A hand air pump needs four identical non-return valves, so 200,000 a year. Each closes one seat and has to work in any position, including upside down.

Take the seat's flat face as datum. The wall behind it is 2.5 mm thick, with a 3 mm hole in the centre. Round the hole is a solid hub 7 mm across, then four windows out to a diameter of 16.5 mm, separated by spokes 1.6 mm wide. The nearest side wall stands 11 mm from the hole's axis, with a 1 mm radius at its foot. There is ample room above the seat, and at least 5 mm behind the wall.

Air passes at up to 1.35 litres a second and should open the valve with little effort. Back pressure is 0.3 bar in use and 1 bar at proof. The air can bring salt water and fine sand, and the seals nearby are greased. The valve is fitted by hand, from one side only.

Working in any position rules out a loose flap that closes by its weight. I use an umbrella valve, one piece of NBR rubber, which stands grease and salt water. It is compression moulded.

The disc is 20 mm across and about 1 mm thick, so it covers the windows by 1.75 mm all round. As moulded, its rim lies 0.4 mm below the face of the hub. Once the barb has snapped through, that dish presses the rim onto the seat, so the valve shuts without a spring. Back pressure presses it harder, and the spokes hold it up over the windows. At rest only the outer 1 mm of the rim touches, which leaves little land for sand to lie on.

The stem is 3 mm with a barb 4.2 mm across, whose shoulder sits 2.5 mm down, right behind the wall. Its tip tapers to 1.8 mm, so it starts easily in the hole and is pushed home from the front.

CAD program (FreeCAD, mm):

```python
"""Valve disc."""

import FreeCAD as App
import Part
from FreeCAD import Vector

WALL = 2.5
VALVE_D, VALVE_T, STEM_D, STEM_BARB = 20, 1, 3, 0.6
PRELOAD = 0.4


def turned(*points):
    """Revolves an outline of (radius, z) about Z."""
    outline = [Vector(x, 0, z) for x, z in points]
    face = Part.Face(Part.makePolygon(outline + outline[:1]))
    return face.revolve(Vector(0, 0, 0), Vector(0, 0, 1), 360)


r, stem = VALVE_D / 2, STEM_D / 2
disc = turned((0, 0), (stem + 1, 0), (stem + 1.5, 0.5), (r - 1, -PRELOAD), (r, -PRELOAD), (r, VALVE_T - PRELOAD),
              (stem + 1, VALVE_T + 0.6), (0, VALVE_T + 0.6))
disc = disc.fuse(
    turned((0, 0), (0, -2 * WALL), (stem - STEM_BARB, -2 * WALL), (stem + STEM_BARB, -WALL - 0.5), (stem + STEM_BARB, -WALL),
           (stem, -WALL), (stem, 0))
).removeSplitter()

result = disc
Part.show(result)
```
